One wheel design serves four places on a crawling toy: two free-rolling rear wheels and two feet that are fixed on their legs. That makes 200,000 a year.

It is pushed by hand onto the end of a steel wire, 1.8 mm h10 (1.76 to 1.80) with a 0.3 mm chamfer, from the inboard side. The wire is straight for 9.4 mm from its tip. The tip must not show on the outer face, which children touch.

The tyre is a standard NBR O-ring, 23 mm inside and 2.5 mm thick. Over the tyre we want 28 to 30 mm, so that the body clears the floor.

As a foot it must not turn on the wire below 3 N·mm. The floor can push up on the tyre with 25 N at worst. Dry, indoor use. A child stretches the tyre on, and it has to stay on.

The wire fit decides the material. The bore grips in a land of 1.70 ± 0.035 mm, so on h10 wire it is 0.025 to 0.135 mm tight, up to 8 % strain. HDPE stretches that far; a stiff plastic such as ABS could crack. Grip fades as HDPE relaxes, so the loosest fit needs testing.

Above the land the bore opens to 1.85 mm with a 0.3 mm lead-in, which lines the wire up before it bites. A 0.9 mm floor hides the tip.

The tyre sits on a 24 mm seat, stretched 4 %, and measures 29 mm outside. The rim is 25.4 mm across, so the groove is 0.7 mm deep. Two slides in the mould form it.

Walls stay thin for quick, even cooling: a 1.5 mm web, about 1.3 mm under the groove and a 4.4 mm hub. Four low ribs stiffen the web. Recess and hub have 1° of draft, and the gate sits in a 0.1 mm dimple on the outer face.

The part in FreeCAD (millimetres):

```python
"""Wheel. The flat outer face lies on z = 0; the hub points inboard, along +z."""

import math

import FreeCAD as App
import Part
from FreeCAD import Vector

SHAFT_BORE_D = 1.8
WIRE_D = SHAFT_BORE_D
LEAD_IN = 0.3
TYRE_CORD = 2.5
TYRE_SEAT = 24
WHEEL_D, WHEEL_W, WHEEL_WEB, WHEEL_RECESS_D = 25.4, 3.3, 1.5, 21.4
HUB_D, HUB_H, HUB_FLOOR = 4.4, 4.8, 1
HUB_GUIDE_D = WIRE_D + 0.05
HUB_PRESS = 0.1
HUB_GRIP_L = 1.8
RIBS, RIB_W, RIB_H = 4, 0.9, 0.7
GATE_DIMPLE_D, GATE_DIMPLE_DEPTH = 2, 0.1
DRAFT = 1

slope = math.tan(math.radians(DRAFT))

wheel = Part.makeCylinder(WHEEL_D / 2, WHEEL_W)
wheel = wheel.cut(Part.makeTorus((TYRE_SEAT + TYRE_CORD) / 2, TYRE_CORD / 2, Vector(0, 0, WHEEL_W / 2)))

recess_depth = WHEEL_W - WHEEL_WEB
recess = Part.makeCone(
    WHEEL_RECESS_D / 2 - recess_depth * slope, WHEEL_RECESS_D / 2, recess_depth, Vector(0, 0, WHEEL_WEB)
)
wheel = wheel.cut(recess)

hub_rise = HUB_H - WHEEL_WEB
hub = Part.makeCone(HUB_D / 2, HUB_D / 2 - hub_rise * slope, hub_rise, Vector(0, 0, WHEEL_WEB))

rib_l = WHEEL_RECESS_D + RIB_W
rib = Part.makeBox(rib_l, RIB_W, RIB_H, Vector(-rib_l / 2, -RIB_W / 2, WHEEL_WEB))
ribs = [rib.rotated(Vector(0, 0, 0), Vector(0, 0, 1), i * 360 / RIBS) for i in range(RIBS // 2)]
wheel = wheel.multiFuse([hub] + ribs).removeSplitter()

roots = [e for e in wheel.Edges if all(abs(v.Z - WHEEL_WEB) < 0.01 for v in e.Vertexes)]
wheel = wheel.makeFillet(WHEEL_WEB / 3, roots)

wheel = wheel.cut(Part.makeCylinder((WIRE_D - HUB_PRESS) / 2, HUB_H - HUB_FLOOR, Vector(0, 0, HUB_FLOOR)))
guide_l = HUB_H - HUB_FLOOR - HUB_GRIP_L
wheel = wheel.cut(Part.makeCylinder(HUB_GUIDE_D / 2, guide_l, Vector(0, 0, HUB_H - guide_l)))
wheel = wheel.cut(
    Part.makeCone(HUB_GUIDE_D / 2, HUB_GUIDE_D / 2 + LEAD_IN, LEAD_IN, Vector(0, 0, HUB_H - LEAD_IN))
)
wheel = wheel.cut(Part.makeCylinder(GATE_DIMPLE_D / 2, GATE_DIMPLE_DEPTH))

result = wheel
Part.show(result)
```
